Each mechanical leg of a walking trainer swings from a fixed stub on the side frame. The frame gives a 6 mm steel plate with a reamed 20 mm hole, open to tools from outside. Taking the plate's inner face as datum, two 6004 bearings (20 × 42 × 12) with a 19 mm spacer between them start 53 mm inboard and end at 96 mm. Their inner rings measure 27 mm outside, and must be clamped together. The hub round them turns with the leg, and its lip, bored 37 mm, starts 50 mm inboard. A 30 × 6 mm washer outside the plate and a 26 × 5 mm ring beyond the second bearing take the screws. On the way the stub passes a 44 mm opening in a plastic cover. At worst the leg pulls down with 1,250 N in a plane 159 mm from the datum, as the leg swings about 25 times a minute. Yearly need: 400.

The load hangs well outside the bearings, so bending governs. At the root of the 20 mm bearing seat it is 1,250 N × 106 mm = 132 N m, or 169 MPa. That calls for C45 rather than mild steel, turned from bar and zinc plated. The seat must measure 20 g6, 19.980 to 19.993 mm, after plating, so that the leg's bearings slide on.

At that root the stress comes and goes with each stride. In a sharp corner, with only the 0.1 mm of a tool's tip, its peak would be about half as high again as with a radius of 0.5 mm. The shoulder therefore has a 0.5 mm radius, which the bearing's 0.6 mm corner clears. The radius still raises the stress about 1.8 times: an amplitude of 85 × 1.8 = 153 MPa, where normalised C45 bears about 200 MPa.

Between plate and bearings the shaft is 40 mm in diameter, which passes the cover with 2 mm all round and gives a broad face against the plate. An M12 thread in that end draws it tight. The 199 N m at the plate would tip the face about its edge at 10 kN of clamping, and the face, 20 mm inside and 40 mm outside, starts to gape below 199,000 × 8 × 40 / (40² + 20²) = 32 kN. The bolt is therefore of class 8.8 and tightened to 85 N m, which gives about 40 kN.

A 26 mm collar, 5 mm long, meets the first bearing's inner ring and stays clear of its seal. The spigot is 5.5 mm long in the 6 mm plate, and the bearing seat 42.5 mm for a 43 mm stack. The screws therefore clamp plate and rings, not the ends of the axle. An M8 thread in the small end holds the stack.

The model, in FreeCAD:

```python
"""Hip axle. z = 0 is the spigot's end, 5.5 mm outside the plate's inner face, and z runs inboard.
A name in _Y is a distance from the product's middle plane; the plate's inner face lies at 294."""

import math
import FreeCAD as App
import Part
from FreeCAD import Vector


def tan(angle):
    return math.tan(math.radians(angle))


def box(w, h, wall, r):
    return {"type": "box", "w": w, "h": h, "wall": wall, "r": r}


PITCH = {3: 0.5, 4: 0.7, 5: 0.8, 6: 1, 8: 1.25, 10: 1.5, 12: 1.75, 20: 1.5}  # M20 is the fine thread
LEAD_IN = 0.5
PLAY = 0.04
PLATE = 6
SIDE_Y = 320
FRAME_BOX = box(40, 40, 3, 6)
FRAME_HALF = FRAME_BOX["h"] / 2
PLATE_Y = SIDE_Y - FRAME_HALF - PLATE
B6204, B6004 = (20, 47, 14, 28.6), (20, 42, 12, 27)
LIP = {B6204: (41, 3), B6004: (37, 3)}
SPACER = (26, 19)  # between two bearings
DRAW = 0.5
PACK = {b: 2 * b[2] + SPACER[1] for b in LIP}
HIP_HUB_Y = 244
AXLE_D, AXLE_SPIGOT, AXLE_COLLAR = 40, 20, 5
AXLE_ROOT_R = 0.5  # at the root of the bearing seat; the bearing's own corner is 0.6


def revolved(corners):
    """A solid turned about Z from a profile through corners (radius, z)."""
    points = [Vector(r, 0, z) for r, z in corners]
    face = Part.Face(Part.makePolygon(points + points[:1]))
    return face.revolve(Vector(0, 0, 0), Vector(0, 0, 1), 360)


def turned(outside, lead_in=LEAD_IN):
    """A body turned about Z. Steps are (diameter, length) from z = 0 up; both ends get a lead-in."""
    points, z = [], 0
    for d, length in outside:
        points += [(d / 2, z), (d / 2, z + length)]
        z += length
    first, last = points[0][0], points[-1][0]
    return revolved([(0, 0), (first - lead_in, 0), (first, lead_in), *points[1:-1],
                     (last, z - lead_in), (last - lead_in, z), (0, z)])


def tapped(d, depth, at, way):
    """A blind tapped hole on the axis from z = at, up (way 1) or down (way -1), with its tap drill three pitches deeper."""
    core, floor = (d - PITCH[d]) / 2, depth + 3 * PITCH[d]
    section = [(0, 0), (d / 2, 0), (d / 2, depth), (core, depth), (core, floor), (0, floor + core * tan(31))]
    return revolved([(r, at + way * z) for r, z in section])


HIP_BEARINGS_Y = HIP_HUB_Y - LIP[B6004][1]  # their outer face
AXLE = [(AXLE_SPIGOT - PLAY, PLATE - DRAW), (AXLE_D, PLATE_Y - HIP_BEARINGS_Y - AXLE_COLLAR), (SPACER[0], AXLE_COLLAR), (B6004[0], PACK[B6004] - DRAW)]

axle = turned(AXLE)
seat_edges = [e for e in axle.Edges if isinstance(e.Curve, Part.Circle) and round(2 * e.Curve.Radius, 3) == B6004[0]]
axle = axle.makeFillet(AXLE_ROOT_R, [min(seat_edges, key=lambda e: e.CenterOfMass.z)])
axle = axle.cut(tapped(12, 26, 0, 1))
axle = axle.cut(tapped(8, 17, sum(length for _, length in AXLE), -1))

result = axle
Part.show(result)
```
